The door of a bench vacuum oven needs an outer body with a 270 mm square view, cool enough to touch, to carry a sprung glass pane, a latch and a 310 x 330 x 3 mm plastic shield; 600 a year. From the view's centre on the front face, the 4.9 mm hinge pins stand 217 mm to one side and 8 mm back, between brackets 260 mm above and 259.5 mm below, whose legs lie 15 mm behind the pins; hinge blocks there have M5 threads 10.4 mm back, 206.3 and 226.3 mm above and below centre. The latch has an M8 pivot 204 mm to the other side with M5 screws 30 mm above and below it, its keeper stands at 228 mm, the shield's M4 studs are at ±135 and ±152 mm, the pane's posts stand on two upright stiles, 512 mm long with hats 22 mm wide and 9.5 mm deep, spot-welded inside the face 182 mm to each side, and air must rise between shield and pane; the door swings 180°.

A shallow pan does this with one sheet: 1.2 mm DC01, laser cut, folded and, once the stiles are welded in, powder coated. It is 450 x 517 mm, which leaves 3 mm to the keeper and 2.5 mm in all between the brackets for washers and play.

The depth of 19 mm is limited by the swing. The rear hinge-side corner lies 11 mm behind the pins and 8 mm outside them, so it sweeps a radius of √(11² + 8²) = 13.6 mm. The brackets' legs are at 15 mm.

Top and bottom flanges run the full width, unbroken past the 6 mm pin holes.

For cooling, each of these two flanges has seven slots of 5 x 24 mm, 840 mm² per flange. They start 5 mm behind the face. The shield's back is at 4.2 mm, so the air enters the gap between shield and pane. The outer slots lie 162 to 186 mm from the middle and the stiles' hats 171 to 193 mm, so 15 mm of each outer slot opens into a stile's hollow instead; 5 x (7 x 24 - 2 x 15) = 690 mm² per flange serves the gap. The shield laps the window by 20 mm at the sides and 30 mm above and below.

CAD program (FreeCAD, mm):

```python
"""Door frame. A pan with a window; air enters by the slots below and leaves by those above. Its flanges run unbroken past the hinge pins."""

import math

import FreeCAD as App
import Part
from FreeCAD import Vector

SHEET = 1.2
BEND = 2 * SHEET  # outside radius of the folds
MITRE_GAP = 0.5
FREE_HOLE = {5: 6, 6: 7.5, 8: 9}
STUD_D = 4
DOOR_T = 19
DOOR_W = 450
DOOR_H = 517
DOOR_SLOT_W, DOOR_SLOT_L, DOOR_SLOT_PITCH, DOOR_SLOT_COUNT, DOOR_SLOT_X = 5, 24, 58, 7, 7.5
PIVOT_INSET = 8
WINDOW, WINDOW_R = 270, 12
SHIELD_STUDS = [(a * 135, b * 152) for a in (-1, 1) for b in (-1, 1)]
BLOCK = 16
BLOCK_SCREWS = (30, 50)
BUSH_FLANGE = 1
BLOCK_Z = DOOR_H / 2 - SHEET - BUSH_FLANGE  # block and bush lie under the door's flange
LATCH_OFFSET = 204
ROSE_SCREW = 30
X, Y, Z = Vector(1, 0, 0), Vector(0, 1, 0), Vector(0, 0, 1)


def folded(half, reach):
    """A sheet folded square at y = -half and y = half, running from z = -reach to z = reach."""
    c = half - BEND  # y of the bends' axes
    k = math.sqrt(0.5)

    def line(a, b):
        return Part.LineSegment(Vector(*a, -reach), Vector(*b, -reach)).toShape()

    def bend(s, r):
        return Part.Arc(
            Vector(BEND, s * (c + r), -reach),
            Vector(BEND - r * k, s * (c + r * k), -reach),
            Vector(BEND - r, s * c, -reach),
        ).toShape()

    inner = half - SHEET
    section = Part.Wire([
        line((DOOR_T, half), (BEND, half)),
        bend(1, BEND),
        line((0, c), (0, -c)),
        bend(-1, BEND),
        line((BEND, -half), (DOOR_T, -half)),
        line((DOOR_T, -half), (DOOR_T, -inner)),
        line((DOOR_T, -inner), (BEND, -inner)),
        bend(-1, BEND - SHEET),
        line((SHEET, -c), (SHEET, c)),
        bend(1, BEND - SHEET),
        line((BEND, inner), (DOOR_T, inner)),
        line((DOOR_T, inner), (DOOR_T, half)),
    ])
    return Part.Face(section).extrude(Z * (2 * reach))


def rounded(box, axis, r):
    """The box with its edges along the axis rounded."""
    edges = [e for e in box.Edges
             if (e.Vertexes[1].Point - e.Vertexes[0].Point).cross(axis).Length < 1e-6]
    return box.makeFillet(r, edges)


def hole(centre, axis, d, depth=4):
    """Cutter for a hole along the axis, that deep to each side."""
    return Part.makeCylinder(d / 2, 2 * depth, centre - axis * depth, axis)


w, h = DOOR_W / 2, DOOR_H / 2
sides = folded(w, h - BEND)
ends = folded(h, w - BEND).rotated(Vector(0, 0, 0), X, 90)
flanges = []
cuts = []
flange_x = BEND + MITRE_GAP
for y in (-w, w - SHEET):
    flanges.append(Part.makeBox(DOOR_T - flange_x, SHEET, 2 * (h - SHEET - MITRE_GAP),
                                Vector(flange_x, y, SHEET + MITRE_GAP - h)))
for z in (-h, h - SHEET):
    flanges.append(Part.makeBox(DOOR_T - flange_x, DOOR_W, SHEET, Vector(flange_x, -w, z)))
    cuts.append(hole(Vector(PIVOT_INSET, w - PIVOT_INSET, z + SHEET / 2), Z, FREE_HOLE[5], SHEET))
    for i in range(DOOR_SLOT_COUNT):
        y = (i - (DOOR_SLOT_COUNT - 1) / 2) * DOOR_SLOT_PITCH
        slot = Part.makeBox(DOOR_SLOT_W, DOOR_SLOT_L, SHEET + 2,
                            Vector(DOOR_SLOT_X - DOOR_SLOT_W / 2, y - DOOR_SLOT_L / 2, z - 1))
        cuts.append(rounded(slot, Z, 0.6))

# Window and holes
window = Part.makeBox(SHEET + 2, WINDOW, WINDOW, Vector(-1, -WINDOW / 2, -WINDOW / 2))
cuts.append(rounded(window, X, WINDOW_R))
cuts += [hole(Vector(0, y, z), X, STUD_D) for y, z in SHIELD_STUDS]
cuts.append(hole(Vector(0, -LATCH_OFFSET, 0), X, FREE_HOLE[8]))
cuts += [hole(Vector(0, -LATCH_OFFSET, s * ROSE_SCREW), X, FREE_HOLE[5]) for s in (-1, 1)]
cuts += [hole(Vector(BEND + BLOCK / 2, w, s * (BLOCK_Z - z)), Y, FREE_HOLE[5])
         for s in (-1, 1) for z in BLOCK_SCREWS]

result = sides.multiFuse([ends] + flanges).removeSplitter().cut(cuts)
Part.show(result)
```
